Four hinges carry two oven doors, one hung on the other, and each hinge has two halves on a common pin; 2,400 halves are needed a year. All sizes are from the pin's axis. The pin is 4 mm in diameter and holds a barrel 65 mm long. The surface that a half lies on is 4.1 mm from the axis, and two M6 bolts, 38 mm apart, fix it 16 mm out. The narrowest mounting face ends 31 mm out, and on one door edge the next hinge is centred 67 mm further along. The doors weigh 14 kg together, which may all rest on one hinge, and their overhang pulls a hinge sideways with 90 N. They swing up to 188 degrees. The hinges are in sight, in a laboratory that is wiped down.

At this number a single shape for both halves is worth having. The leaf has two knuckles, placed so that a second leaf turned upside down fills the gaps. Each knuckle is 15.95 mm long. The two middle ones bear on each other and carry the doors' weight, while the other joints have 0.6 mm of play, so nothing binds.

It is 2 mm 304 stainless, laser-cut, with the knuckles curled through 285 degrees. Their outside radius is 4.1 mm, which brings the leaf flat onto its surface, and the bore is 4.2 mm for the 4 mm pin.

The 90 N pull tries to open the curl with a lever of 3.1 mm. Over two knuckles that is 90 × 3.1 / (31.9 × 2² / 6) = 13 MPa, far below yield.

The leaf ends 26 mm from the axis, inside the 31 mm face, with its outer corners rounded to 8 mm. Bolt holes are 6.6 mm, which leaves play to square the doors.

The model, in OpenSCAD:

```openscad
// Hinge leaf.

$fn = 96;

M6_CLEAR = 6.6;
LEAF_L = 65;
LEAF_W = 26;
LEAF_T = 2;
KNUCKLE_R = 4.1;
KNUCKLE_PLAY = 0.6;
CURL = 285;
BOLT_X = 16;
BOLT_SPAN = 38;
CORNER_R = 8;
TONGUE = 8;
eps = 0.01;

knuckle = LEAF_L / 4;

function arc(r, from, to, steps) =
    [for (i = [0 : steps]) let (a = from + (to - from) * i / steps) r * [cos(a), sin(a)]];

module flat() {
    x0 = KNUCKLE_R + 0.9;
    difference() {
        hull() {
            translate([x0, -LEAF_L / 2])
                square([LEAF_W - CORNER_R - x0, LEAF_L]);
            for (s = [-1, 1])
                translate([LEAF_W - CORNER_R, s * (LEAF_L / 2 - CORNER_R)])
                    circle(r = CORNER_R);
        }
        for (s = [-1, 1])
            translate([BOLT_X, s * BOLT_SPAN / 2])
                circle(d = M6_CLEAR);
    }
}

// Tongue and curl in one strip, seen along the pin
module curl_profile() {
    steps = ceil($fn * CURL / 360);
    inner_r = KNUCKLE_R - LEAF_T;
    polygon(concat(
        arc(KNUCKLE_R, 90, 90 + CURL, steps),
        arc(inner_r, 90 + CURL, 90, steps),
        [[TONGUE, inner_r], [TONGUE, KNUCKLE_R]]
    ));
}

union() {
    translate([0, KNUCKLE_R, 0])
        rotate([90, 0, 0])
            linear_extrude(LEAF_T)
                flat();

    // Each knuckle hangs down from its top end
    for (top = [0, 2 * knuckle])
        translate([0, 0, top])
            mirror([0, 0, 1])
                linear_extrude(knuckle - KNUCKLE_PLAY / 2)
                    curl_profile();
}
```
